The elbow's belt drive runs on the left face of a robot's upper arm and has to be shut off from fingers and dust. Fitters remove the cover to tension the belt.

Datum: the elbow axis and the arm's machined face; x forward, z along the arm toward the elbow, in mm.
- The face's edge is a line drawn tightly round these circles (x, z, radius): (−48, −209, 16), (10, −209, 16), (0, 0, 64). At the front it swells to a circle of radius 80 about (−14, −80) and, below that, is hollowed by one of radius 50 at (76, −195).
- The rim to seal on is 6 wide, under foam squeezed to 1.
- M4 threads: (−21, −218), (−57, −140), (−57, −72), (38.5, −140), (59, −77), (±51.7, 24.1).
- Drive: a pulley at (0, 0), 41 across over its belt and 9 above the face; another at (−23, −178.5), 35 across and 10.4 above the face.
- Knocks and cleaning agents; smooth outside.
- 1,500 a year.

The cover is a large curved shell with seven screw points, and 1,500 a year carry a mould. PC-ABS takes knocks and needs no paint. It bears water and neutral cleaners, but alkaline ones and solvents can crack it round the screws, so the robot's manual has to rule those out. The shell is 2.5 mm thick.

A flat lid of this size, 289 × 130 mm, would drum and show every sink mark. I crown it with a sphere of 900 mm radius whose summit lies 25 mm above the seat. The sphere falls away toward the motor's pulley, which makes that the tight spot: about 3 mm remain over its far edge. The sides lean 3° so that the part leaves the mould, and the outer edge is rounded 7 mm.

The screws sit in wells 7.8 mm across at the bottom. Their heads bear on 3 mm floors down at the seat, so tightening squeezes the foam and doesn't bend the dome. The well walls are 1.8 mm, thinner than the shell, to limit sink marks. The gate is at the lower edge.

CAD program (CadQuery, mm):

```python
"""Left arm cover. The origin is on the shoulder axis, in the arm's middle plane: the elbow axis lies at z = 435, and y points outward. The cover's underside is drawn at y = 88, on the arm's machined face; once fitted, it sits 1 further out, on the foam."""

import math
import cadquery as cq

UPPER_ARM = 435
CLEARANCE = {3: 3.4, 4: 4.5, 5: 5.5, 6: 6.6, 8: 9}
CAP_HEAD = {3: (5.5, 2.5), 4: (7, 3), 5: (8.5, 4), 6: (10, 5), 8: (13, 6)}  # ISO 4762: head, key
COVER_WALL = 2.5


def polar(radius, angle, centre=(0, 0)):
    return centre[0] + radius * math.cos(math.radians(angle)), centre[1] + radius * math.sin(math.radians(angle))


def grown(circles, by):
    return [(u, v, r + by) for u, v, r in circles]


J3_AXIS = (0, UPPER_ARM)
HUB_RADIUS = 64
ARM_HEAD = [(76, 240, -50), (-14, 355, 80), (*J3_AXIS, HUB_RADIUS)]
ARM_COVER = [(-48, 226, 16), (10, 226, 16), *ARM_HEAD]
ARM_CROWN = (-4, 370, 113, 900)
ARM_SCREWS = [(-21, 217), (-57, 295), (-57, 363), (38.5, 295), (59, 358), polar(57, 25, J3_AXIS), polar(57, 155, J3_AXIS)]
PRONG_FACE = 88


def tangents(circles):
    """For each circle of an outline: where the outline meets it, a point on the arc, and where it leaves."""
    ways = []
    for (u0, v0, r0), (u1, v1, r1) in zip(circles, circles[1:] + circles[:1]):
        ways.append(math.degrees(math.atan2(v1 - v0, u1 - u0) - math.acos((r0 - r1) / math.hypot(u1 - u0, v1 - v0))))
    arcs = []
    for (u, v, r), come, go in zip(circles, ways[-1:] + ways, ways):
        turn = (go - come) % 360 if r > 0 else -((come - go) % 360)
        arcs.append([polar(r, come + turn * share, (u, v)) for share in (0, 0.5, 1)])
    return arcs


def outline(circles, level):
    arcs = tangents(circles)
    sketch = cq.Workplane("XZ", origin=(0, level, 0)).moveTo(*arcs[-1][2])
    for start, middle, end in arcs:
        sketch = sketch.lineTo(*start).threePointArc(middle, end)
    return sketch.close()


def dome(circles, seat, crown, edge, wall=0):
    """A crowned cover of the left side as a solid; with wall, the room under it."""
    x, z, summit, radius = crown
    ball = cq.Workplane("XY", origin=(x, summit - radius, z)).sphere(radius - wall)
    return (
        outline(grown(circles, -wall), seat)
        .extrude(seat - summit - 2, taper=3)
        .intersect(ball)
        .faces("%SPHERE")
        .edges()
        .fillet(edge - wall)
    )


def cones(screws, level, bottom, top, height):
    """Cones that stand on a level and open outward, one at each screw."""
    cone = cq.Solid.makeCone(bottom, top, height, cq.Vector(0, 0, 0), cq.Vector(0, 0, -1))
    return cq.Workplane("XZ", origin=(0, level, 0)).pushPoints(screws).eachpoint(lambda loc: cone.moved(loc), True)


def cover(outer, inner, seat, screws, m):
    well, floor = CAP_HEAD[m][0] / 2 + 0.4, m - 1
    holes = (
        cq.Workplane("XZ", origin=(0, seat - 1, 0))
        .pushPoints(screws)
        .circle(CLEARANCE[m] / 2)
        .extrude(-(2 * floor + 2))
    )
    outside = outer.cut(cones(screws, seat + floor, well, well + 0.5, 28)).cut(holes)
    room = inner.cut(cones(screws, seat - 1, well + 1.7, well + 2.2, 28))
    return outside.cut(room)


result = cover(*(dome(ARM_COVER, PRONG_FACE, ARM_CROWN, 7, wall) for wall in (0, COVER_WALL)), PRONG_FACE, ARM_SCREWS, 4)
```
